When a four-pole switch changes source, the neutral has to close before the phases and open after them, or single-phase loads see the wrong voltage. This is the fixed contact of the neutral pole; the phase poles have contacts 12 mm wide in the same place. Distances are from the rotor's axis.
- Two copper knives, 12 mm wide with ends at 31 mm, swing in from the side and grip both faces, 4 mm apart, with 28 N each.
- Before they meet the contact, the knives may stand up to 0.4 mm too close together on each side.
- Behind it stands a terminal, 20 x 4 mm, at right angles to the contact. It starts at 33 mm and has a slot 4.1 mm wide up to 39 mm. The two are joined for good.
- The nearest arc plate's face is 12.25 mm from the contact's middle.
- 160 A continuous, 8 kA for 1 s.
- 4,000 a year.

To make first and break last, this contact is simply wider than the phases' 12 mm. At 15 mm it stands out 1.5 mm more on each side, so at a radius of about 24 mm the knives meet it some 3.5° earlier and leave it as much later. The nearest arc plate is still 4.75 mm away.

It is blanked from 4 mm copper strip, and silvered once it is brazed to its terminal. It starts at 23 mm from the axis, which gives the knives 8 mm of overlap.

Its long edges are bevelled on both faces, 1 mm deep at 20°. They spread knives that stand 0.4 mm too close. The bevels leave 15 x 4 - 5.5 = 54.5 mm², or 160 / 54.5 = 2.9 A/mm² ahead of the terminal.

The rear end runs to 45 mm and has a slot 4.1 mm wide from 39 mm on. It slides crosswise into the terminal's slot, so the parts locate each other for brazing and share a joint 12 mm long.

The model, in CadQuery:

```python
"""Neutral contact."""

import math
import cadquery as cq

BAR_T = 4
TERMINAL_FROM = 33
NEUTRAL_WIDE = 15
BLADE_FROM = 23
BLADE_TO = 45
BLADE_LEAD = 1
LEAD_ANGLE = 20


def both_sides(half):
    """A line of corners, then its mirror image across x = 0 on the way back."""
    return half + [(-x, y) for x, y in half[::-1]]


def lead_in_run(deep):
    return deep / math.tan(math.radians(LEAD_ANGLE))


def blade_blank(wide):
    slot_from = (TERMINAL_FROM + BLADE_TO) / 2
    slot = (
        cq.Workplane("XY")
        .moveTo(0, (slot_from + BLADE_TO) / 2)
        .rect(BAR_T + 2 * 0.05, BLADE_TO - slot_from)
        .extrude(BAR_T / 2, both=True)
    )
    return (
        cq.Workplane("XY")
        .moveTo(0, (BLADE_FROM + BLADE_TO) / 2)
        .rect(wide, BLADE_TO - BLADE_FROM)
        .extrude(BAR_T / 2, both=True)
        .edges("|Z")
        .fillet(1)
        .cut(slot)
    )


wide = NEUTRAL_WIDE

x, z, run = wide / 2, BAR_T / 2, lead_in_run(BLADE_LEAD)
profile = (
    cq.Workplane("XZ")
    .polyline(both_sides([(x - run, -z), (x, BLADE_LEAD - z), (x, z - BLADE_LEAD), (x - run, z)]))
    .close()
    .extrude(-BLADE_TO)
)

result = blade_blank(wide).intersect(profile)
```
